Pairs of plastic wheels guide the track of a crawler vehicle, one wheel on each side of the track's guide teeth. Both turn on one fixed axle.

- Datum: the middle of the track. Everything is alike on both sides.
- The axle is held in 15 mm bores that end 36 mm from the middle.
- A 1 mm shim follows, then the wheel from 37 to 73 mm.
- Each wheel has two 6202 bearings, bore 15 and 11 mm wide, at its two faces, with a spacer between their inner rings.
- A cap on the outer face, held by an M8 screw, must clamp the inner rings. The screw reaches 13.5 mm past that face.
- Each wheel loads the axle with up to 1.8 kN, at 55 mm from the middle.
- The outer wheel comes off for every change of track.
- Mud and water. 800 a year.

Bearings slide on and off this axle at every track change, so it is one plain diameter from end to end: C45 bar ground to 14.98 mm and blackened. No shoulder is needed, because the shims and spacers locate the wheels.

The length is 145 mm. Each end stops 0.5 mm short of the bearing's outer face, so the cap presses on the inner ring and not on the axle.

Both ends have an M8 thread 20 mm deep, more than the screw needs. The drilled hole ends about 45 mm from the middle, so the axle is solid at 36 mm, where it bends most. There 1.8 kN x 19 mm gives 34 N m, or 104 MPa.

Loose in its bores, this round axle would turn with the outer screw as that is undone: it could spin, or loosen the inner screw unseen. At the front wheels the inner screw's head is 15 mm from the hull, too near for a key. So before the wheels go on, the axle is glued into its bores with gap-filling retaining compound, over the 72 mm between the shims and no further. The bores are free of paint, and axle and bores are cleaned of oil first. Undoing a screw at 30 N m puts 1.2 MPa on the 3400 mm² of glue; the inner screw's pull of about 16 kN, while the outer one is out, puts 4.7 MPa on it. Such compounds hold over 10 MPa on clean steel.

While the compound sets, a gauge keeps 36.5 mm of axle standing out at each end, within 0.2 mm: set 0.5 mm off the middle, it would meet one cap, which then no longer clamps its inner rings. A glued axle comes out only with heat, at about 250 °C, so plastic parts near it come off first or are renewed.

The part in CadQuery (millimetres):

```python
"""Wheel axle. Z runs along it from one end, so the track's middle is at Z = 72.5."""

import cadquery as cq

EDGE = 0.5  # lead-in chamfer
AXLE_D = 15
AXLE_FIT = 0.02
WHEEL_LANE = 37
WHEEL_W = 36
AXLE_L = 2 * (WHEEL_LANE + WHEEL_W) - 1


def blind_m8(z, way):
    """The corners of an M8 hole, 20 deep and drilled on to 25, from the end face at z."""
    core = 6.8 / 2
    return [(0, z + way * 27), (core, z + way * 25), (core, z + way * 20), (4, z + way * 20), (4, z + way * 0.5), (4.5, z)]


length = AXLE_L  # the middle 72 is glued into the bores; 36.5 stands out at each end

r = (AXLE_D - AXLE_FIT) / 2
outside = [(r - EDGE, 0), (r, EDGE), (r, length - EDGE), (r - EDGE, length)]

result = (
    cq.Workplane("XZ")
    .polyline([*blind_m8(0, 1), *outside, *blind_m8(length, -1)[::-1]])
    .close()
    .revolve(360, (0, 0, 0), (0, 1, 0))
)
```
